This part holds the thrust bearings of a ball screw and passes the screw's force to four posts above. Datum: the face the posts stand towards; down is along the screw.

- Bearings: a matched pair, each 26 mm outside and 8 wide, stacked from 2 to 18 down.
- A spacer and lock nuts, 15 mm across corners, turn with the screw above the bearings.
- Posts: 10 mm across, at 20 forward and back, 15 either side; their ends sit at 2 down. M4 screws with 7 mm heads come up through this part into them.
- Below: a cap presses on the outer rings with a spigot 1.5 long, held by four M3 on a 34 mm circle. It must clamp the rings, not this part.
- Thrust: 2 kN in use, 3.7 kN in an overrun, both ways.
- Two a year.

The bearings' seat must be round and square to the posts, so seat and plate are one piece, milled from 7075-T6 and anodised with the fits masked.

The plate is 58 × 44 and 10 thick, with recesses 2 deep for the posts. Below it a 42 mm boss surrounds the bearings. The posts' screw heads come within 21.5 mm of the axis, so a boss of radius 21 just clears them. It leaves 2.5 mm of metal on both sides of the M3 threads.

The 26 mm bore is 17 deep and ends at a lip 2 mm thick. Upward thrust shears it by 3,700 / (π × 26 × 2) = 23 MPa. The spacer turns freely in the lip's 22 mm hole.

The boss ends 19 down. The bearings end at 18, and the 1.5 mm spigot bottoms on them with 0.5 mm still open, so the cap's screws clamp the rings.

CAD program (FreeCAD, mm):

```python
"""Bearing housing."""

import math
import FreeCAD as App
import Part
from FreeCAD import Vector

LEAD_IN = 0.5
PITCH = {2.5: 0.45, 3: 0.5, 4: 0.7, 5: 0.8, 6: 1, 8: 1.25}
CLEAR = {2.5: 2.9, 3: 3.4, 4: 4.5, 5: 5.5, 6: 6.6}
CAGE = [(x * 20, y * 15) for x in (-1, 1) for y in (-1, 1)]
PLATE_L, PLATE_W, PLATE_R = 58, 44, 6
HOUSING_AT, HOUSING_T, BOSS_D = 186, 10, 42
POST_D = 10
SEAT_DEPTH = 2
SEAT_PLAY = 0.1
BEARING_D = 26
BEARING_W = 8
HOUSING_LIP = 2
HOUSING_HOLE = 22
CAP_SPIGOT = 1.5
BEARING_CAP_PCD = 34
CAP_TAP = 8
CAP_GAP = 0.5  # the cap stands off the housing, so that its screws clamp the outer rings
SCREW_AT = HOUSING_AT + HOUSING_LIP + 2 * BEARING_W
HOUSING_H = SCREW_AT + CAP_SPIGOT - CAP_GAP - HOUSING_AT
BEARING_CAP_BOLTS = [(BEARING_CAP_PCD / 2 * math.cos(math.radians(a)), BEARING_CAP_PCD / 2 * math.sin(math.radians(a))) for a in (0, 90, 180, 270)]
UP = Vector(0, 0, 1)
DOWN = Vector(0, 0, -1)


def lead_in(d, at, direction, size=LEAD_IN):
    return Part.makeCone(d / 2 + size, d / 2, size, at, direction)


def tapped(m, depth, at, direction):
    """A blind thread, drilled two pitches deeper."""
    thread = Part.makeCylinder(m / 2, depth, at, direction)
    drill = Part.makeCylinder((m - PITCH[m]) / 2, depth + 2 * PITCH[m], at, direction)
    return thread.fuse(drill)


def bore(d, depth, at, direction):
    return Part.makeCylinder(d / 2, depth, at, direction)


plate = Part.makeBox(PLATE_L, PLATE_W, HOUSING_T, Vector(-PLATE_L / 2, -PLATE_W / 2, -HOUSING_T))
plate = plate.makeFillet(PLATE_R, [e for e in plate.Edges if e.BoundBox.ZLength > HOUSING_T / 2])
boss = Part.makeCylinder(BOSS_D / 2, HOUSING_H, Vector(0, 0, 0), DOWN)
housing = plate.fuse(boss).removeSplitter()

housing = housing.cut(bore(HOUSING_HOLE, HOUSING_H, Vector(0, 0, 0), DOWN))
for x, y in CAGE:
    housing = housing.cut(bore(CLEAR[4], HOUSING_T, Vector(x, y, 0), DOWN))
    housing = housing.cut(bore(POST_D + SEAT_PLAY, SEAT_DEPTH, Vector(x, y, 0), DOWN))

bottom = Vector(0, 0, -HOUSING_H)
housing = housing.cut(bore(BEARING_D, HOUSING_H - HOUSING_LIP, bottom, UP))
housing = housing.cut(lead_in(BEARING_D, bottom, UP))
for x, y in BEARING_CAP_BOLTS:
    housing = housing.cut(tapped(3, CAP_TAP, Vector(x, y, -HOUSING_H), UP))

result = housing.removeSplitter()
Part.show(result)
```
